A 4.2 kg battery, 127 x 174 x 105 mm, and a radio board ride in a closed box in the middle of a robot, and this is its lower part. From the centre of its underside, a tray holds it by four M5 screws on 154 x 60 mm, which reach 11 mm up. It enters from above through a 212 mm square opening, whose edge is 108 mm up. The lid meets it at 118 mm, with M4 screws on 144 x 116 mm, each in a 9 mm pilot that reaches 2 mm down into the case, and a 3 mm wide gasket round a 182 x 188 mm outline with 12 mm cut corners.

Two 3.8 mm cords leave by the right wall, 35 mm forward at 88 mm height and 10 mm forward at 70 mm. Their boots suit a 2 mm wall and an 8 mm hole with flats 7.3 mm apart. Bumps make the battery press with about 200 N. Radio must pass, and conductive dust stay out. 100 a year.

Metal would screen the radio, and a glued plastic box has seams that can leak dust. The case is moulded in flame-retardant ABS; at 100 a year the mould pays back only over several years.

Walls are 3 mm and lean by 1 degree to release. That still leaves 2 mm at each end of the battery at the floor. Four full-height pillars take the lid's screws in brass inserts and guide the battery's sides with about 0.8 mm clearance at the floor. They are cored from below, since solid 13 mm pillars would sink and cool slowly. Four short bosses in the floor hold inserts for the tray's screws.

The upright corners have 5 mm rounds outside and 2 mm inside, which keeps the wall even. The cord holes are milled afterwards, because moulding them would need a slide. Round each, a spot face thins the wall to the 2 mm that the boot grips, and the flats stop it turning.

The model, in build123d:

```python
"""Case."""

import math
from build123d import *

CASE_W, CASE_L, CASE_CORNER, CASE_H, CASE_WALL = 182, 188, 12, 118, 3  # depth and wall
CASE_ROUND = 5
NOTCH_ROUND, ROOT_ROUND = CASE_WALL / 2, 1  # inside, between walls and floor, and at the root of a boss
DRAFT, BOSS_DRAFT = 1, 0.6  # degrees
LID_SCREWS, LID_BOSS, LID_SEAT = (144, 116), 9, 2
CASE_BOSS, CASE_FEET, INSERT_DEEP = 13, (154, 60), 14
GRIP_WALL = 2
SPOT_RIM = 2
LEAD_CORD = (3.8, 8, 7.3)
LINK_ENTRY, HIT_ENTRY = (-35, 88), (-10, 70)  # y and height on the right wall
UP = (Align.CENTER, Align.CENTER, Align.MIN)


def grid(size, x=0, y=0):
    """The corners of a rectangular hole pattern."""
    return [(x + i * size[0] / 2, y + j * size[1] / 2) for j in (-1, 1) for i in (-1, 1)]


def upright(points, z):
    return [Pos(x, y, z) for x, y in points]


def turned(profile):
    """A solid of revolution about z from points (radius, z)."""
    with BuildPart() as piece:
        with BuildSketch(Plane.XZ):
            Polygon(*profile, align=None)
        revolve(axis=Axis.Z)
    return piece.part


def case_plan(inset=0):
    with BuildSketch() as plan:
        Rectangle(CASE_W - 2 * inset, CASE_L - 2 * inset)
        chamfer(plan.vertices(), CASE_CORNER - inset * (2 - math.sqrt(2)))
    return plan.sketch


def cord_outline(cord):
    """The two flats keep a strain relief from turning."""
    _, hole, flats = cord
    with BuildSketch() as shape:
        Circle(hole / 2)
        Rectangle(hole, flats, mode=Mode.INTERSECT)
    return shape.sketch


def boss(d, height, draft=DRAFT):
    """Stands on z = 0, and is d across at its tip."""
    return turned([(0, 0), (d / 2 + height * math.tan(math.radians(draft)), 0), (d / 2, height), (0, height)])


def spot_face(half_width, from_rim):
    return half_width - from_rim * math.tan(math.radians(DRAFT)) - CASE_WALL + GRIP_WALL


LEAD_HOLES = [Location((spot_face(CASE_W / 2, CASE_H - z), y, z), (0, 90, 0)) for y, z in (LINK_ENTRY, HIT_ENTRY)]


def case_body(inset):
    """The case's outside, or the room that lies inset within it."""
    with BuildPart() as body:
        with BuildSketch(Plane.XY.offset(CASE_H)):
            add(case_plan(inset))
        extrude(amount=inset - CASE_H, taper=DRAFT)
        fillet(body.edges().group_by(Axis.Z)[1], CASE_ROUND - inset)
        fillet(body.edges().group_by(Axis.Z)[0], NOTCH_ROUND + CASE_WALL - inset)
    return body.part


def case_moulding():
    with BuildPart() as case:
        add(case_body(0))
        add(case_body(CASE_WALL), mode=Mode.SUBTRACT)
        with GridLocations(*LID_SCREWS, 2, 2):  # four hollow pillars guide the battery and take the lid's screws
            add(boss(CASE_BOSS, CASE_H, BOSS_DRAFT))
        fillet(case.edges(Select.NEW).group_by(Axis.Z)[-1], ROOT_ROUND)
        with GridLocations(*LID_SCREWS, 2, 2):
            add(boss(CASE_BOSS - 4.2, CASE_H - INSERT_DEEP - CASE_WALL, BOSS_DRAFT), mode=Mode.SUBTRACT)
        fillet(case.edges(Select.LAST).group_by(Axis.Z)[-1], ROOT_ROUND)
        with Locations(*upright(grid(LID_SCREWS), CASE_H)):
            CounterBoreHole(2.5, LID_BOSS / 2 + 0.3, LID_SEAT, INSERT_DEEP)  # M4 insert under the lid's pilot
        with GridLocations(*CASE_FEET, 2, 2):
            add(boss(CASE_BOSS - 1, INSERT_DEEP + 2))
        fillet(case.edges(Select.NEW).group_by(Axis.Z)[-1], ROOT_ROUND)
        with GridLocations(*CASE_FEET, 2, 2):
            Cylinder(3, INSERT_DEEP - 1, align=UP, mode=Mode.SUBTRACT)  # M5 insert
    return case.part


moulding = case_moulding()
cord = LEAD_CORD
places = LEAD_HOLES

with BuildPart() as piece:
    add(moulding)
    with BuildSketch(*places):
        add(cord_outline(cord))
    extrude(amount=-CASE_WALL, mode=Mode.SUBTRACT)
    with Locations(*places):
        Cylinder(cord[1] / 2 + SPOT_RIM, CASE_WALL, align=UP, mode=Mode.SUBTRACT)

result = piece.part
```
